We need a wear ring that steers a 54.0 mm hole saw as it starts into a door. 30,000 a year.

It sits in a plastic carrier 64.8 mm across, on the same axis, with its front 0.6 mm below the carrier's face. The carrier is 18.5 mm deep. From 6.5 mm below that face, two slots in the plastic come in to 29.5 mm from the axis; keep at least 1 mm of plastic between them and the ring. The plastic is moulded round the ring.

The saw spins against the bore with up to 100 N of side load, and its teeth pass through. The ring must neither turn nor slide out, also at 60 °C, when the plastic has grown about 0.1 mm a side away from it. Expect damp and sawdust.

Saw teeth call for a hard bore, so this is 16MnCr5, case-hardened and nickel plated against damp. It is turned from 60.3 x 54.0 mm tube, which needs only light cuts to reach 59.6 mm outside and 54.6 mm inside. The 0.6 mm of play lets the saw run without grinding the bore.

The ring is 10 mm long. A 1 mm chamfer at the front leads the saw in.

A groove 2 mm wide and 0.6 deep fills with plastic and locks the ring endways, with far more depth than the 0.1 mm that heat opens up. Knurling the outside stops it from turning.

The rear 5.5 mm is turned down to 57.0 mm, which leaves 1 mm of plastic beside the slots and 1.2 mm of steel.

The part in CadQuery (millimetres):

```python
"""Guide liner. Guides a 2-1/8 in hole saw."""

import cadquery as cq

LOCK_SAW = 54.0
SAW_PLAY = 0.6
RING_L, RING_LEAD, RING_EDGE = 10, 1, 0.3
LINER_NECK = (6.5, 8.5, 0.6)
LINER_STEP = (0, 5.5, 1.3)  # its back is turned down to leave plastic beside the carrier's slots
LINER_D, LINER_BORE = 59.6, LOCK_SAW + SAW_PLAY


def necked(outside, length, *necks):
    """The outside of the ring, without its knurl. Its back lies at z = 0."""
    blank = cq.Workplane("XY").circle(outside / 2).extrude(length)
    for start, end, depth in necks:
        groove = (
            cq.Workplane("XY")
            .workplane(offset=start)
            .circle(outside / 2 + depth)
            .circle(outside / 2 - depth)
            .extrude(end - start)
        )
        blank = blank.cut(groove)
    return blank


def ring_blank(outside, *necks):
    return necked(outside, RING_L, *necks).faces("<Z or >Z").edges().chamfer(RING_EDGE)


def guide_ring(outside, bore, *necks):
    ring = ring_blank(outside, *necks).faces(">Z").workplane().hole(bore)
    ring = ring.faces(">Z").edges(cq.selectors.RadiusNthSelector(0)).chamfer(RING_LEAD)
    ring = ring.faces("<Z").edges(cq.selectors.RadiusNthSelector(0)).chamfer(RING_EDGE)
    return ring


result = guide_ring(LINER_D, LINER_BORE, LINER_NECK, LINER_STEP)
```
